There is a fixed tower in the middle of this wheel's space, and the wheel has to reach round it. Take the tower's top as z = 0; it is 9.1 mm across at most where you pass it. A pin rises from it, and a steel pinion turns on the pin: 12 teeth, module 0.6, shifted out by 0.35 modules, cut down to 7.2 mm across from z = 0.3 to 3.5. Your wheel drives that pinion with up to 0.61 N m.

The driving pinion has 12 teeth, module 0.5, 20 degrees, shifted out by 0.35 modules, 15 mm away, from z = -6.2 to -3.2. Other gears turn below z = -6.2, over your rim from z = -2.85, and over the whole from z = 4.1. Greased, 10,000 a year.

Teeth below the tower's top and a pinion above it call for a bell. The rim has 48 teeth, the rest of the 60 that a 15 mm centre gives at module 0.5. It is 2.2 mm thick, from z = -5.6 to -3.4, with at least 0.5 mm to the gears on either side.

The bell is 12.2 mm outside and 10.2 mm inside, which leaves over 0.5 mm round the tower. Its top web, 2.8 mm thick, has a toothed hole that presses on the pinion's cut-down teeth: 0.61 N m / 3.4 mm, the middle of their flanks, is about 180 N, shared by twelve teeth. The bell ends at z = 3.5, 0.6 mm under the next wheel.

The steel is bought quenched and tempered at about 30 HRC, then turned, broached and hobbed. Hardening afterwards could distort the 1 mm bell wall. A countersink in the top leads the pinion in.

The model, in CadQuery:

```python
"""Second wheel. A bell that covers the tower. Here z = 0 is the underside of the rim, 5.6 mm below the tower's top."""

import math
import cadquery as cq

MESHES = {"motor": (0.4, 11, 60, 0.04), "first": (0.5, 12, 48, 0.04), "second": (0.6, 12, 38, 0.03), "third": (0.8, 11, 31, 0.035)}
PRESSURE_ANGLE, SHIFT = 20, 0.35  # pinions are shifted out, wheels in
TOPPING = 0.1  # modules taken off the hardened pinions' tips, which leaves them 0.45 modules wide
STUB_GRIP = 0.05
EDGE = 0.3
SECOND_FACE = 2.2
BELL_D, BELL_BORE, BELL_H, BELL_WEB = 12.2, 10.2, 9.1, 2.8


def polar(radius, angle):
    return radius * math.cos(angle), radius * math.sin(angle)


def tan(degrees):
    return math.tan(math.radians(degrees))


def upright(points):
    """A polygon in the XZ plane."""
    return cq.Workplane("XZ").polyline(points).close()


class Teeth:
    """Involute teeth of a mesh's pinion or wheel; the first tooth points along +x."""

    def __init__(self, mesh, wheel=False):
        self.module, small, large, self.backlash = MESHES[mesh]
        self.count, self.shift = (large, -SHIFT) if wheel else (small, SHIFT)
        self.pitch = self.module * self.count / 2
        self.base = self.pitch * math.cos(math.radians(PRESSURE_ANGLE))
        self.tip = self.pitch + self.module * (1 + self.shift - (0 if wheel or mesh == "motor" else TOPPING))
        self.root = self.pitch + self.module * (self.shift - 1.25)
        self.edge = min(self.module / 2, EDGE)  # chamfer on the ends of the teeth

    def half(self, radius):
        """Half the angle of a tooth at that radius."""
        involute = lambda a: math.tan(a) - a
        thickness = self.module * (math.pi / 2 + 2 * self.shift * tan(PRESSURE_ANGLE)) - self.backlash
        return thickness / (2 * self.pitch) + involute(math.radians(PRESSURE_ANGLE)) - involute(math.acos(min(self.base / radius, 1)))

    def sketch(self):
        step, foot = 2 * math.pi / self.count, self.root + self.module / 4
        start = max(foot, self.base)
        middle = (start + self.tip) / 2
        flank = lambda r, side, k: polar(r, k * step + side * self.half(r))
        outline = cq.Workplane("XY").moveTo(*flank(foot, -1, 0))
        for k in range(self.count):
            if start > foot:
                outline = outline.lineTo(*flank(start, -1, k))
            outline = (
                outline.threePointArc(flank(middle, -1, k), flank(self.tip, -1, k))
                .threePointArc(polar(self.tip, k * step), flank(self.tip, 1, k))
                .threePointArc(flank(middle, 1, k), flank(start, 1, k))
            )
            if start > foot:
                outline = outline.lineTo(*flank(foot, 1, k))
            outline = outline.threePointArc(polar(self.root, (k + 0.5) * step), flank(foot, -1, k + 1))
        return outline.close()

    def end_chamfer(self, z, way):
        """Half section of what comes off the tooth ends at z; way is 1 at the top and -1 at the bottom."""
        return upright([(self.tip - self.edge, z), (self.tip + 1, z), (self.tip + 1, z - way * (self.edge + 1))])

    def socket_mouth(self):
        """Diameter of the countersink that leads the pinion into its toothed hole."""
        return 2 * self.pitch + 0.1

    def socket_lead(self, z, way):
        r = self.socket_mouth() / 2
        return upright([(r - 1, z), (r, z), (r - 1, z - way)])

    def socket_bore(self):
        """The bore that the wheel's toothed hole is broached from."""
        return round(2 * self.root + 0.7 * self.module, 1)

    def socket(self):
        """Corners of the toothed hole that grips this pinion's teeth, cut down to the pitch circle."""
        inner, outer, step = self.socket_bore() / 2 - 0.05, self.pitch - STUB_GRIP / 2, 2 * math.pi / self.count
        flank = [(r, self.half(r)) for r in (inner, (self.base + outer) / 2, outer)]
        tooth = [(r, -a) for r, a in flank] + [(outer, 0)] + flank[::-1]
        return [polar(r, k * step + a) for k in range(self.count) for r, a in tooth]


teeth, socket = Teeth("first", wheel=True), Teeth("second")
bell = cq.Workplane("XY").circle(BELL_D / 2).extrude(BELL_H).faces(">Z").edges().chamfer(EDGE)

result = (
    teeth.sketch()
    .extrude(SECOND_FACE)
    .cut(teeth.end_chamfer(0, -1).revolve(360, (0, 0, 0), (0, 1, 0)))
    .union(bell)
    .cut(cq.Workplane("XY").circle(BELL_BORE / 2).extrude(BELL_H - BELL_WEB))
    .cut(cq.Workplane("XY").circle(socket.socket_bore() / 2).extrude(BELL_H))
    .cut(cq.Workplane("XY").polyline(socket.socket()).close().extrude(BELL_H))
    .cut(socket.socket_lead(BELL_H, 1).revolve(360, (0, 0, 0), (0, 1, 0)))
)
```
